- Spaces two 2 mm decks of a quadcopter 15 mm apart; eight are used.
- Datum: its own axis and lower end.
- An M3 x 8 screw enters each end through a deck, in places also through a 1 mm washer floor, so 5 to 6 mm of screw goes in. At two of the sixteen ends a longer screw enters instead, by 5.4 mm.
- The nearest circuit board's edge is 3 mm from the axis.
- The decks also nip a camera cage that is only 0.04 mm proud, so the length matters.
- Crashes pull and bend it. Used outdoors, on damp grass.
- 2,400 a year.

The board's edge limits the radius to under 3 mm, and an M3 thread needs metal round it. A 5 mm round leaves 1 mm of wall outside the thread and 0.5 mm of air to the board.

Aluminium 6061-T6 is light, holds a thread and can be anodised against the damp. At 2,400 a year it is a plain bar job: turn, face, drill, tap both ends.

Each end is threaded 7 mm deep, so a screw that enters by 6 mm never bottoms. The two 9 mm drillings meet in the middle of the 14.94 mm length, and the piece is hollow right through. The length is held within 0.04 mm for the sake of the nip. With a full 15 mm, that tolerance could use up all of the 0.04 mm, and the cage's own height, 15.00 to 15.08 mm, varies by as much again. Gauging alone wouldn't help, as a piece of 15.04 mm would pass and could leave the cage loose by 0.04 mm. So the length is 14.94 mm, with limits of 14.90 and 14.98 mm: the cage is always nipped, by 0.02 to 0.18 mm, and the decks bend to take that up. The 0.3 mm chamfers break the edges.

The part in build123d (millimetres):

```python
"""Standoff."""

from build123d import *

BAY = 15
SHORT_BY = 0.06  # under the bay, so that the decks always nip the camera cage
M3 = 3
M3_CORE = 2.5
POST_D, POST_CHAMFER = 5, 0.3
THREAD_DEPTH, DRILL_DEPTH = 7, 9
length = BAY - SHORT_BY  # limits 14.90 and 14.98

with BuildPart() as standoff:
    Cylinder(POST_D / 2, length, align=(Align.CENTER, Align.CENTER, Align.MIN))
    chamfer(standoff.edges().filter_by(GeomType.CIRCLE), POST_CHAMFER)
    with Locations(Plane.XY.offset(length), Plane((0, 0, 0), z_dir=(0, 0, -1))):
        Hole(M3_CORE / 2, DRILL_DEPTH)
        Hole(M3 / 2, THREAD_DEPTH)

result = standoff.part
```
